An electrician must sometimes open a switch box's cover while the switch is on. This spindle lets a screwdriver turn the hidden catch from outside.

Depths run inward from the cover's inner face.
- Cover: 1.5 mm thick, 9.5 mm hole.
- Catch: 3 mm plate at 2 to 5 mm, with an 8.2 mm hole that has two flats 6.2 mm apart. The spindle must turn it.
- Fixed plate: 3 mm thick at 5.5 to 8.5 mm, with an 8.3 mm hole that steadies the spindle.

It turns 15° against a return spring of about 0.2 N·m. Nothing may stand proud of the cover's outer face, and the spindle must not fall out either way. A flat screwdriver, blade up to 1.4 mm thick, must fit. 400 a year, indoors.

I turn the spindle from free-cutting steel bar, then mill the flats and slot, and zinc plate it.

A 13 mm collar, 1.8 mm thick, sits between cover and catch. It is too large for either hole, so it traps the spindle, with 0.2 mm of play behind the cover. The outer end is 9 mm across and stops 0.5 mm below the cover's face, where it can't be turned by hand.

The 8 mm stem is 7 mm long and passes through both plates. Its flats are 6 mm apart and drive the catch with 0.2 mm of play. They run the stem's full length, which is simplest to mill, and the two round sides that remain still guide it in the fixed plate.

The screwdriver slot is 1.5 mm wide and 1.8 mm deep. It cuts through the 1.2 mm end and a little way into the collar.

CAD program (build123d, mm):

```python
"""Defeater. z = 0 is the catch's far side, 5 mm in from the cover's inner face; z runs outward."""

from build123d import *

ON_FACE = (Align.CENTER, Align.CENTER, Align.MIN)
PLATE = 3
PIN = 8
DEFEATER, DEFEATER_END, DEFEATER_FLATS, DEFEATER_SLOT = [(PIN, 7), (13, 1.8), (9, 1.2)], -4, 6, 1.8


def block(xs, ys, zs, mode=Mode.ADD):
    with Locations((xs[0], ys[0], zs[0])):
        Box(xs[1] - xs[0], ys[1] - ys[0], zs[1] - zs[0], align=Align.MIN, mode=mode)


def about(size, middle=0):
    return middle - size / 2, middle + size / 2


def turned(z, *steps):
    """A stepped pin from height z upward, by diameter and length."""
    with BuildPart() as p:
        for d, length in steps:
            with Locations((0, 0, z)):
                Cylinder(d / 2, length, align=ON_FACE)
            z += length
    return p.part


with BuildPart() as p:
    add(turned(DEFEATER_END, *DEFEATER))
    for s in (-1, 1):  # two flats turn the catch
        block(about(PIN), about(2, s * (DEFEATER_FLATS / 2 + 1)), (DEFEATER_END, PLATE), Mode.SUBTRACT)
    with BuildSketch(p.faces().sort_by(Axis.Z)[-1]):
        Rectangle(14, 1.5)
    extrude(amount=-DEFEATER_SLOT, mode=Mode.SUBTRACT)

result = p.part
```
